An upright wheel carries a stool's seat on top and is weak sideways. A pair of arms, one on each side, must brace its head against its hub and look like a bicycle fork.

Datum: the wheel's centre; x sideways, z up.
- Hub: 44 mm across, its face at x = 7.
- A 12 mm rod leaves that face level along x, its top at z = 6.
- Head: a vertical cylinder 31 mm across on x = 0, free for welding from z = 256 to 314.
- Between them, the wheel's 25 mm rim tube reaches z = 238, and a 34 mm sleeve goes on to z = 255.5. Leave 20 mm beside the rim.
- Stay within x = 80.
- The pair shares 111 N·m of sideways lean and 1,110 N down.
- 4,000 a year, welded and powder coated, for indoor use.

The arm has to bow out round the rim and come back to the head. I use 14 mm S355 rod with one 54 degree bend at 70 mm radius, five diameters. The lower leg leans out 16 degrees, and the upper leg returns at 38 degrees from vertical to meet the head about 275 mm above the hub. At its widest the rod's axis is 60 mm out.

Both ends are forged to 5.6 x 27.4 mm, the same area as the rod. The lower flat fits the corner between hub face and level rod. The upper one is coped to 31 mm and gives a wide weld on the head.

The flats are the weak spot: their bending section is 143 mm³, against 269 for the round rod. Of the sideways lean each arm gets 55.5 N·m. The bowed arms are too springy to take much of it as push and pull: about 1.27 kN each, which at the foot, 9.7 mm out, makes 12 N·m. The other 43 N·m bends the flat, at about 300 MPa. The 1,110 N down comes on top and takes it to about the yield of S355, 355 MPa. The rim will help, but I don't count on it.

So the ends as drawn are too thin. Before the arm is made, they must be forged to 8 x 19 mm instead, again the rod's area: that gives 203 mm³ and under 300 MPa in all, still to be tested.

The model, in CadQuery:

```python
"""Fork arm, drawn lying in XY: its foot's tip is at the origin and its lower leg runs along +X.

FORK_PLACE stands it up in the stool, where z counts from the floor and the wheel's centre is at HUB_Z.
The crank is the level rod at the hub, and the bush is the head's cylinder.
"""

from math import cos, radians, sin
import cadquery as cq

FOOT_H = 6
FOOT_NUT_H = 8
RING_D = 22
RING_Z = FOOT_H + FOOT_NUT_H + RING_D / 2
BASE_SPOKE_H = 20
BASE_TOP = RING_Z + BASE_SPOKE_H / 2
RIM_OD = 476
RIM_GAP = 1.5  # between the stool's base and the rim
HUB_Z = BASE_TOP + RIM_GAP + RIM_OD / 2
HUB_L = 14
FLAT_T, FLAT_W, FLAT_RUN = 0.4, 1.96, 1.2  # a rod's forged end, in diameters: thickness, width, and run back to round
CRANK_D = 12
BUSH_D, BUSH_Z, FLANGE_Z = 31, 480, 589
PILOT_L = 2
BUSH_L = FLANGE_Z + PILOT_L - BUSH_Z
FORK_D, FORK_BEND_R, FORK_FLAT = 14, 70, 2
FORK_LEAN, FORK_BEND, FORK_LOWER = 16, 54, 174
FORK_X = HUB_L / 2 + FLAT_T * FORK_D / 2 * cos(radians(FORK_LEAN))  # its foot lies against the hub's face and stands on the crank
FORK_Z = HUB_Z + CRANK_D / 2 + FLAT_T * FORK_D / 2 * sin(radians(FORK_LEAN))
FORK_BACK = radians(FORK_BEND - FORK_LEAN)
FORK_KNEE = FORK_X + FORK_LOWER * sin(radians(FORK_LEAN)) + FORK_BEND_R * (cos(FORK_BACK) - cos(radians(FORK_LEAN)))
FORK_TIP = 12  # from the bush's axis, before the tip is coped
FORK_FEEDS = (FORK_LOWER, (FORK_KNEE - FORK_TIP) / sin(FORK_BACK))
FORK_PLACE = (
    cq.Location((FORK_X, 0, FORK_Z))
    * cq.Location((0, 0, 0), (1, 0, 0), 90)
    * cq.Location((0, 0, 0), (0, 0, 1), 90 - FORK_LEAN)
)


def centre_line(feeds, bend, radius):
    """Two straights and a bend in the XY plane, from the origin along +X."""
    turn = radians(bend)
    return (
        cq.Workplane("XY")
        .hLine(feeds[0])
        .tangentArcPoint((radius * sin(turn), radius * (1 - cos(turn))), relative=True)
        .polarLine(feeds[1], bend)
        .wire()
    )


def forged_end(d, flat):
    """A rod's end hammered flat: round at z = 0, thin across x at the tip."""
    root = cq.Sketch().rect(d + 0.02, d + 0.02).vertices().fillet(d / 2)
    tip = cq.Sketch().rect(FLAT_T * d, FLAT_W * d).vertices().fillet(0.3)
    return (
        cq.Workplane("XY")
        .placeSketch(root, tip.moved(cq.Location((0, 0, FLAT_RUN * d))))
        .loft()
        .faces(">Z")
        .wires()
        .toPending()
        .extrude(flat)
    )


forged = FLAT_RUN * FORK_D + FORK_FLAT
path = (
    centre_line([feed - forged for feed in FORK_FEEDS], FORK_BEND, FORK_BEND_R)
    .translate((forged, 0, 0))
    .val()
)
arm = cq.Workplane("YZ", origin=(forged, 0, 0)).circle(FORK_D / 2).sweep(path)

end = forged_end(FORK_D, FORK_FLAT).val()
for point, way in (
    (path.positionAt(0), path.tangentAt(0) * -1),
    (path.positionAt(1), path.tangentAt(1)),
):
    plane = cq.Plane(origin=point, xDir=way.cross(cq.Vector(0, 0, 1)), normal=way)
    arm = arm.union(cq.Workplane(obj=end.moved(plane.location)))

bush = cq.Workplane("XY", origin=(0, 0, BUSH_Z)).circle(BUSH_D / 2).extrude(BUSH_L)
arm = arm.cut(cq.Workplane(obj=bush.val().moved(FORK_PLACE.inverse)))

result = arm
```
